The outer end of each drone arm is an aluminium tube, 24 mm inside with a 1 mm wall. A motor housing is bonded over it and secured by two 2.9 mm thread-forming screws. The tube wall is too thin to hold them, so we need something inside that does.

Zero is the tube's end face, counting inward. The screws enter at 26 mm, each 45° from the top, and their tips reach to 5.5 mm from the axis. A cable seal occupies the tube from 33 mm on. Two 3.2 mm leads, one of 2.6 and one of 2 pass through, and 5 mm plugs must go through one at a time. Two such plugs, 13 mm long, then rest in the last 20 mm of tube. The bond carries the lift of 78 N; the screws are the second hold. Quantity: 200 yearly.

The screws want depth of material at the top, and the cables want room. So the plug is solid above and open below: a 13 mm window set 3.5 mm under the axis. That leaves about 8.4 mm of nylon along each screw, with a 2.3 mm pilot 7.2 deep that doesn't break into the window. No screw tip can touch a lead.

This plug is 12 mm long, from 20 to 32 mm in, with the screws at its middle and 1 mm left to the seal. A skirt of 1.2 mm wall runs from it to the tube's end. Bonding the skirt flush sets the depth without a gauge, and its 21.4 mm bore houses the two plugs.

The outside is 23.8 mm, which leaves 0.1 all round for adhesive. I print it in PA12, which takes thread-forming screws.

The model, in build123d:

```python
"""Tube insert. Bonded flush with the tube's end; the harness passes under the screws.

x runs along the tube's axis, with the end face at x = -10 and inward toward -x; the top is +z.
"""

from build123d import *

DOWN = (Align.CENTER, Align.CENTER, Align.MAX)
CUT = Mode.SUBTRACT
SIDES = (-1, 1)
TO_X = Rot(0, 90, 0)
PILOT = {2.2: 1.8, 2.9: 2.3}  # for thread-forming screws
BOND = 0.2  # play of a bonded seat, on the diameter
LEAD_IN = 0.5
TUBE_D, TUBE_WALL, TUBE_END = 26, 1, -10
TUBE_SCREW_X = -36
INSERT_SPAN, INSERT_WINDOW, INSERT_DROP = (-42, -30), 13, 3.5  # the plug that the tube's screws bite into


def hole(d, depth):
    """Cuts from the present places down their z."""
    Cylinder(d / 2, depth, align=DOWN, mode=CUT)


def rounded(points):
    """A polygon from (x, y) or (x, y, corner radius)."""
    with BuildSketch() as sketch:
        with BuildLine():
            Polyline(*[p[:2] for p in points], close=True)
        make_face()
        for p in points:
            if len(p) > 2 and p[2]:
                fillet(sketch.vertices().sort_by_distance((*p[:2], 0))[0], p[2])
    face = sketch.face()
    return face if face.normal_at().Z > 0 else -face


def about_x(profile):
    """The section to revolve about x, from (diameter, x)."""
    return rounded([(x, d / 2, *rest) for d, x, *rest in profile])


SPIGOT_D = TUBE_D - 2 * TUBE_WALL - BOND

start, end = INSERT_SPAN
with BuildPart() as insert:
    revolve(about_x([(0, start), (SPIGOT_D - 1, start), (SPIGOT_D, start + LEAD_IN), (SPIGOT_D, TUBE_END), (SPIGOT_D - 2.4, TUBE_END), (SPIGOT_D - 2.4, end), (0, end)]), Axis.X)
    with Locations(Pos(end, 0, -INSERT_DROP) * TO_X):
        hole(INSERT_WINDOW, end - start)
    with Locations(*[Pos(TUBE_SCREW_X, 0, 0) * Rot(45 * s, 0, 0) * Pos(0, 0, SPIGOT_D / 2) for s in SIDES]):
        hole(PILOT[2.9], 7.2)

result = insert.part
```
